Glass panels 75 mm wide, 160 mm long and 2 mm thick ride on a narrow belt, with their underside 2.1 mm above a flat bed. A guide on each side must centre them to within 0.5 mm, though they may arrive 8 mm off line. The bed has two M4 threads for each guide, 44 mm from the lane's centre and 395 mm apart; a post stands 120 mm ahead of the first thread, 50 mm off centre. Panels weigh 45 g, the room is dry, and 400 guides are needed a year.

Both sides of the lane can use one part if it is flat and has no top or bottom: turned over, it becomes the other hand. It is therefore laser-cut from 6 mm 5052 sheet, with plain 4.5 mm holes.

On the bed, 6 mm reaches 1.9 mm above the panel's upper face, so an edge can't climb over. The guiding edge stands 38 mm from the centre, which leaves the 75 mm panel 0.5 mm each side. The holes spoil that by themselves: they let a guide sit 0.25 mm outward on its M4 screws, and a panel could then be 0.75 mm off line. Before the screws are tightened, both guides are therefore pushed toward the lane as far as their holes allow, with a 75.4 mm gauge between them so that no panel jams. This leaves about 0.25 mm each side.

The first 50 mm slope outward by 8 mm, about 9 degrees, and with the guides pushed in they catch a panel that is up to 8.25 mm off line. The guide starts 70 mm ahead of the first screw, short of the post, and is 515 mm long. Its 12 mm width leaves 3.75 mm of metal beside each hole.

The model, in FreeCAD:

```python
"""Side guide."""

import FreeCAD as App
import Part
from FreeCAD import Vector

BED_T = 6
GUIDE_W = 12
GUIDE_YS = (-560, -45)
GUIDE_PLAY = 0.5
WORK_SIZE = (75, 160, 2)
CLEAR = {3: 3.4, 4: 4.5, 5: 5.5, 6: 6.6, 8: 9, 10: 11}


def grid(xs, ys):
    return [(x, y) for x in xs for y in ys]


def holes(shape, z, points, d, depth):
    """Holes into a face. A thread is drawn at its major diameter."""
    return shape.cut([Part.makeCylinder(d / 2, depth, Vector(x, y, z - depth)) for x, y in points])


GUIDE_X = WORK_SIZE[0] / 2 + GUIDE_PLAY
GUIDE_SCREWS = grid([GUIDE_X + GUIDE_W / 2], (GUIDE_YS[0] + 70, GUIDE_YS[1] - 50))


def make_side_guide():
    """Centres the work on the belt; the left one is the right one turned over.

    x = 0 is the lane's centre, z = 0 the guide's mid-thickness, 3 above the bed; the first screw lies at y = -490.
    Before the screws are tightened, both guides are pushed toward the lane as far as their holes allow, with a 75.4 gauge between them."""
    start, end = GUIDE_YS
    outline = [
        (GUIDE_X + GUIDE_W - 4, start),
        (GUIDE_X + GUIDE_W, start),
        (GUIDE_X + GUIDE_W, end),
        (GUIDE_X, end),
        (GUIDE_X, start + 50),
    ]
    points = [Vector(x, y, -BED_T / 2) for x, y in outline]
    guide = Part.Face(Part.makePolygon(points + points[:1])).extrude(Vector(0, 0, BED_T))
    return holes(guide, BED_T / 2, GUIDE_SCREWS, CLEAR[4], BED_T)


result = make_side_guide()
Part.show(result)
```
